Two screws hold the corner of a pool cleaner's side cover, and this cap hides them. Origin: the lower screw, on the floor of the cover's pocket; the upper one is 43 mm above. "Out" means toward the machine's end. The heads are 8 mm across and 3.5 mm high.

The cap must carry on the cover's curved face, which is 10.5 mm above the pocket's floor at its flattest, with a 0.3 mm gap along an inner edge 14 to 30 mm inboard of the screws. The floor is 2.3 mm thick and has three slots, each 2.55 mm wide and 6.6 mm high. Their catching edges are 42 mm out at 26 mm up, 37 mm out at screw height, and 5 mm inboard at 23 mm up.

It can meet a pool wall at an angle, at 0.26 m/s with a wet machine of 16 kg behind it, about half a joule. Sun and chlorine. It comes off for service. 40,000 a year.

ASA keeps its colour in the sun and bends enough for moulded clips, so the cap needs no screws of its own.

It is a shell that continues the cover's face, 2 mm thick on the flat and up to 2.8 mm where the face turns down to its edge. Its outer edge stands on the pocket's floor, so knocks go into the cover and not into the clips. The shell clears the screw heads by 5 mm where the face is flat.

Three legs, 1.5 mm thick and 6.2 mm wide, reach through the slots. Two barbs point out and one points inboard, so the cap cannot shift off them. Each bites 0.65 mm under the floor. Over a leg of about 11 mm that is 1.5 × 1.5 × 0.65 / 11² = 1.2% strain for the moment of snapping in.

Barbs would normally need slides in the mould. A window of 4.5 × 8 mm through the face over each barb lets the mould's own steel reach it instead; the windows remain visible.

The part in CadQuery (millimetres):

```python
"""Corner cap mirrored.

The origin is on the ground under the machine's middle: the brief's lower screw is at (-127, 210.5, 41).
Out is -x, up is +z, and +y points from the pocket's floor to the face. The cap is drawn at +x and mirrored at the end.
"""

import math
import cadquery as cq

WALL = 2.3  # of the covers
DRAFT = 0.7
COVER = {
    221: [(90, 39, 80), (168, 31, 14), (178, 60, 54), (176, 82, 14), (88, 103, 100), (0, 105, 300)],
    217: [(90, 34, 80), (172, 26, 18), (183, 60, 58), (181, 85, 18), (88, 111, 100), (0, 115, 300)],
    209: [(90, 32, 80), (174, 24, 20), (185, 60, 60), (183, 87, 20), (88, 117, 100), (0, 127, 300)],
    195: [(90, 31, 80), (177, 23, 20), (189, 60, 60), (187, 89, 20), (88, 124, 100), (0, 146, 300)],
    150: [(90, 30, 80), (178, 22, 20), (190, 60, 60), (189, 91, 20), (88, 141, 100), (0, 168, 250)],
}
CAP_Y, CAP_WALL = 210.5, 2
CAP_CATCH = CAP_Y - WALL - 0.1
CAP = [(93, 15, 0), (210, 15, 0), (210, 125, 0), (114, 125, 0), (106, 88, 6), (113, 80, 4), (109.5, 51, 3), (101, 47, 3)]
CAP_HOOKS, HOOK_WINDOW = [(171, 67, -1), (166, 41, -1), (120, 64, 1)], (4.5, 8)  # x, z and the side that the leg stands on


def tan(degrees):
    return math.tan(math.radians(degrees))


def whole(half):
    """An outline from its half, mirrored in the first coordinate."""
    return half + [(-a, b, r) for a, b, r in half[::-1] if a]


def oblong(a0, a1, b0, b1):
    return [(a0, b0, 0), (a1, b0, 0), (a1, b1, 0), (a0, b1, 0)]


def legs(corners):
    """Each corner with its radius and the directions in and out."""
    points = [cq.Vector(a, b) for a, b, _ in corners]
    return [(p, c[2], (p - before).normalized(), (after - p).normalized()) for c, before, p, after in zip(corners, points[-1:] + points, points, points[1:] + points)]


def inset(corners, by):
    """The outline moved inward."""
    hand = math.copysign(1, sum(p[0] * q[1] - q[0] * p[1] for p, q in zip(corners, corners[1:] + corners)))
    moved = []
    for p, r, u, v in legs(corners):
        p = p + cq.Vector(-u.y - v.y, u.x + v.x) * (hand * by / (1 + u.dot(v)))
        moved.append((p.x, p.y, r and max(r - by * math.copysign(1, hand * u.cross(v).z), 0.3)))
    return moved


def outline(corners, y):
    """The rounded outline as a wire, square to the y axis."""
    wire = cq.Workplane("XZ", origin=(0, y, 0))
    for i, (p, r, u, v) in enumerate(legs(corners)):
        half = math.acos(min(u.dot(v), 1)) / 2
        start = p - u * (r * math.tan(half))
        wire = wire.lineTo(start.x, start.y) if i else wire.moveTo(start.x, start.y)
        if r:
            middle = p + (v - u).normalized() * (r * (1 / math.cos(half) - 1))
            end = p + v * (r * math.tan(half))
            wire = wire.threePointArc((middle.x, middle.y), (end.x, end.y))
    return wire.close().val()


def lofted(*sections):
    """A solid with straight sides through sections (place, corners)."""
    return cq.Workplane(obj=cq.Solid.makeLoft([outline(corners, y) for y, corners in sections], True))


def prism(corners, start, end, draft):
    """The outline extruded along y; with draft it shrinks toward the end."""
    return lofted((start, corners), (end, inset(corners, abs(end - start) * tan(draft))))


def pod_skin(depth):
    return lofted(*[(y - depth, inset(whole(half), depth)) for y, half in COVER.items()])


def hook_place(x, side):
    """The x of a cap hook's leg: its barbed face and its back."""
    face = x + side * HOOK_WINDOW[0] / 2
    return face, face + side * 1.4


def hook_window(x, z):
    return oblong(x - HOOK_WINDOW[0] / 2, x + HOOK_WINDOW[0] / 2, z - HOOK_WINDOW[1] / 2, z + HOOK_WINDOW[1] / 2)


def make_corner_cap():
    """Three hooks snap into the cover; the window over each barb lets the mould form it."""
    top = max(COVER) - 1
    cap = pod_skin(0).cut(pod_skin(CAP_WALL)).intersect(prism(CAP, CAP_Y, 230, -1))
    for x, z, _ in CAP_HOOKS:
        cap = cap.cut(prism(hook_window(x, z), top - 4, top + 2, -1))
    for x, z, side in CAP_HOOKS:
        face, back = hook_place(x, side)
        hook = (
            cq.Workplane("XY", origin=(0, 0, z - 4))
            .polyline([
                (face - side * 0.03, top),
                (face - side * 0.17, CAP_CATCH),
                (face - side * 0.9, CAP_CATCH),
                (face - side * 0.85, CAP_CATCH - 0.5),
                (face + side * 0.4, CAP_CATCH - 3),
                (back - side * 0.1, CAP_CATCH - 3),
                (back + side * 0.1, top),
            ])
            .close()
            .extrude(8)
            .intersect(prism(oblong(x - 9, x + 9, z - 3.1, z + 3.1), top, CAP_CATCH - 4, DRAFT))
        )
        cap = cap.union(hook)
    return cap


result = make_corner_cap().mirror("YZ")
```
